- Holds a laser fiber beside a motor, so that its pull never reaches the optical plug further on.
- Datum: the motor's axis where it meets the horizontal face it stands on. The motor is 60 mm square.
- Two M3 screws already in that face can hold the piece: 62 mm to the left, 2 and 29 mm to the rear.
- The fiber is 8 mm thick and held by a bought P-clip with one M4 screw. Its centre passes 47.5 mm left, 55 mm up and 15 mm to the rear, falling 20 degrees towards the front.
- Load: a snagged fiber, taken as 20 N in any direction.
- The whole group travels with the machine's bridge.
- One per machine, 60 a year.

An angle of 2 mm DC01 sheet does the job with one bend: a foot under the two existing M3 screws and an upright for the clip. Laser cutting and one fold suit 60 pieces.

The upright's inner face stands 40 mm from the motor's axis, which leaves 10 mm of air beside the motor. It is 67 mm high. The M4 hole sits 45 mm up, so the clip, turned by 20 degrees, holds the fiber on its line.

The angle is 39 mm wide, to take both screws, which are 27 mm apart. A sideways pull of 20 N on the fiber gives 20 x 55 = 1,100 N mm at the bend and in the foot. At the foot's two holes, the weakest section, (39 - 6.8) x 2² / 6 = 21.5 mm³ makes that 51 MPa, low for this steel.

The M4 thread is cut straight in the sheet. It has barely three turns, enough for a clip screw but not for hard tightening.

The model, in CadQuery:

```python
"""Fiber bracket. It stands beside the Z motor and takes the fiber's pull off the plug.

Drawn in the machine's place: the motor's axis meets the face it stands on at (-82, 121, 1615); x points right, y to the rear, z up."""

import cadquery as cq

SIDES = (-1, 1)
M3_CLEAR = 3.4
MODULE_W = 130
WALL_T = 6
WALL_Z = 39
END_T = 12
CARRIAGE_TOP = 78
END_SCREWS = [(side * (MODULE_W - WALL_T) / 2, z) for side in SIDES for z in (6, 33)]
SADDLE_X = -82
Z_START = 1603
BEAM_Y = 250
CROSS_T = 16
Z_BACK = BEAM_Y - CARRIAGE_TOP - CROSS_T
SADDLE_T = 2
FIBER_BRACKET_X = -122
FIBER_CLIP_AT = (140, 1660)

FIBER_BRACKET_SCREWS = [(SADDLE_X + y, Z_BACK - z) for y, z in END_SCREWS if y < 0]

low, top = Z_START + END_T, FIBER_CLIP_AT[1] + 22
left = SADDLE_X - MODULE_W / 2 - 2
inner_x, inner_z = FIBER_BRACKET_X - SADDLE_T, low + SADDLE_T
middle_y = Z_BACK - WALL_Z / 2

bracket = (
    cq.Workplane("XZ", origin=(0, Z_BACK, 0))
    .polyline([
        (left, low),
        (FIBER_BRACKET_X, low),
        (FIBER_BRACKET_X, top),
        (inner_x, top),
        (inner_x, inner_z),
        (left, inner_z),
    ])
    .close()
    .extrude(WALL_Z)
)

# Bends have an inside radius of one thickness
bracket = bracket.edges(cq.NearestToPointSelector((inner_x, middle_y, inner_z))).fillet(SADDLE_T)
bracket = bracket.edges(cq.NearestToPointSelector((FIBER_BRACKET_X, middle_y, low))).fillet(2 * SADDLE_T)

screw_holes = (
    cq.Workplane("XY", origin=(0, 0, low))
    .pushPoints(FIBER_BRACKET_SCREWS)
    .circle(M3_CLEAR / 2)
    .extrude(SADDLE_T)
)
clip_hole = (
    cq.Workplane("YZ", origin=(inner_x, *FIBER_CLIP_AT))
    .circle(4 / 2)
    .extrude(SADDLE_T)
)

result = bracket.cut(screw_holes).cut(clip_hole)
```
